- Nine of these planets pass thrust from a turning threaded tube to a rod inside it. Together they carry 5.7 kN, 11.4 kN at peak.
- Tube: internal thread, three right-hand starts, pitch 0.847 mm, pitch diameter 25.5 mm, 90 degree flanks.
- Rod: the same thread outside, pitch diameter 15.3 mm, over the middle 19 mm of a 35 mm cluster. At each end of the cluster it has 51 teeth, module 0.3, 20 degrees, 4 mm wide.
- A planet must roll on the rod without moving along it.
- Two spacer rings, one at each end of the cluster with 0.1 mm play, have 2.5 mm holes on a 10.2 mm radius.
- The tube turns at up to 3,000 rpm, in grease.
- 9,000 a year, in matched sets.

The gap between the two threads fixes the pitch diameter: (25.5 - 15.3) / 2 = 5.1 mm. That is a third of the rod's, so one start and 17 teeth keep the planet from creeping. Two outside threads that roll together need opposite hands, so this one is left-handed.

Each planet carries 633 N on 22 turns, or 29 N a turn. The flanks are arched to a 3.6 mm radius and touch at the pitch line, away from the edges.

100Cr6 hardens for such contacts. The blank is turned and threaded, then hobbed, so the thread runs on through the teeth. After hardening the journals are ground and the flanks lapped, and sorting by size makes the sets. Necks of 4.3 mm between thread and teeth lie below both roots and give the tools a run-out.

Journals of 2.42 mm sit loosely in the rings, because they only space the planet.

The part in CadQuery (millimetres):

```python
"""Roller. One left-hand start, which runs on through the teeth. z = 0 is the front shoulder."""

import math
import cadquery as cq

LEAD = 2.54
STARTS = 3
MODULE, ROLLER_TEETH = 0.3, 17
PRESSURE_ANGLE, BACKLASH = 20, 0.03
ROLLER_PD = MODULE * ROLLER_TEETH
PITCH = LEAD / STARTS
CREST, ROOT, ROOT_FLAT = 0.12, 0.2, 0.06  # from the pitch line; 0.15 of backlash, trimmed by sorting the rollers
THREAD_ANGLE = 90
ARCH_R = ROLLER_PD / 2 / math.sin(math.radians(THREAD_ANGLE / 2))  # the rollers' flanks are arched, and touch at the pitch line only
ROLLER_L, GEAR_W, RUN_OUT = 35, 4, 4
ROLLER_NECK_D = 4.3
JOURNAL_D = 2.42
JOURNAL_L = 4


def polar(radius, angle):
    return radius * math.cos(math.radians(angle)), radius * math.sin(math.radians(angle))


def half_section(points):
    """The half section of a turned piece, from (diameter, z) corners."""
    return cq.Workplane("XZ").polyline([(d / 2, z) for d, z in points]).close()


def band(bore, outer, start, end):
    return half_section([(bore, start), (outer, start), (outer, end), (bore, end)])


def half_groove(height, arch_r):
    """Half the width of the thread's groove, that far from the pitch line toward the crest."""
    angle = math.radians(THREAD_ANGLE / 2)
    relief = height**2 / (2 * arch_r * math.cos(angle) ** 3)
    return ROOT_FLAT / 2 + (ROOT + height) * math.tan(angle) + relief


def threaded_core(pitch_d, start, end, groove, arch_r):
    """All that lies inside a thread of the roller screw, from start to end. A groove's middle crosses +x at z = groove."""

    def helix(height, z):
        return cq.Wire.makeHelix(PITCH, PITCH, pitch_d / 2 + height, center=cq.Vector(0, 0, groove + z), lefthand=True)

    rising = [(height, half_groove(height, arch_r)) for height in (-ROOT, 0, CREST)]
    falling = [(height, PITCH - z) for height, z in rising[::-1]]
    strips = [[(-ROOT, -rising[0][1]), rising[0]], rising, [rising[-1], falling[0]], falling]
    turn = [cq.Solid.makeLoft([helix(*point) for point in strip]).Faces()[0] for strip in strips]
    steps = range(math.floor((start - groove) / PITCH) - 2, math.ceil((end - groove) / PITCH) + 1)
    flanks = cq.Shell.makeShell([face.moved(cq.Location(cq.Vector(0, 0, k * PITCH))) for k in steps for face in turn])
    block = cq.Solid.makeBox(4 * pitch_d, 4 * pitch_d, end - start, cq.Vector(-2 * pitch_d, -2 * pitch_d, start))
    return min(block.split(flanks).Solids(), key=lambda solid: len(solid.Faces()))


def tooth_gaps(teeth, width):
    """The gaps of an involute gear that has a tooth on +x."""
    pitch_r = MODULE * teeth / 2
    base_r, root_r, top_r = pitch_r * math.cos(math.radians(PRESSURE_ANGLE)), pitch_r - 1.25 * MODULE, pitch_r + 1.1 * MODULE

    def involute(radius):
        pressure = math.acos(min(base_r / radius, 1))
        return math.tan(pressure) - pressure

    half = (math.pi * MODULE / 2 + BACKLASH) / (2 * pitch_r) - involute(pitch_r)
    flank = [polar(r, math.degrees(half + involute(r))) for r in (root_r, pitch_r, top_r)]
    other = [(x, -y) for x, y in flank]
    gap = (
        cq.Workplane("XY")
        .moveTo(*flank[0])
        .threePointArc(flank[1], flank[2])
        .lineTo(*other[2])
        .threePointArc(other[1], other[0])
        .close()
        .extrude(width)
        .val()
    )
    return cq.Workplane("XY").polarArray(0, 180 / teeth, 360, teeth).eachpoint(lambda loc: gap.moved(loc))


def cut_timing_teeth(body, teeth, start):
    """Teeth at both ends of the roller cluster, which begins at z = start."""
    gaps = tooth_gaps(teeth, GEAR_W + 1)
    for z in (start, start + ROLLER_L - GEAR_W):
        body = body.cut(gaps.translate((0, 0, z - 0.5)))
    return body


chamfer_d = JOURNAL_D - 0.4
journal = [(0, -JOURNAL_L), (chamfer_d, -JOURNAL_L), (JOURNAL_D, 0.2 - JOURNAL_L), (JOURNAL_D, 0), (0, 0)]

roller = cq.Workplane(obj=threaded_core(ROLLER_PD, 0, ROLLER_L, 0, ARCH_R))
for z in (GEAR_W, ROLLER_L - GEAR_W - RUN_OUT):
    roller = roller.cut(band(ROLLER_NECK_D, 2 * ROLLER_PD, z, z + RUN_OUT).revolve())
roller = roller.union(half_section(journal).revolve())
roller = roller.union(half_section([(d, ROLLER_L - z) for d, z in journal]).revolve())
roller = cut_timing_teeth(roller, ROLLER_TEETH, 0)

result = roller
```
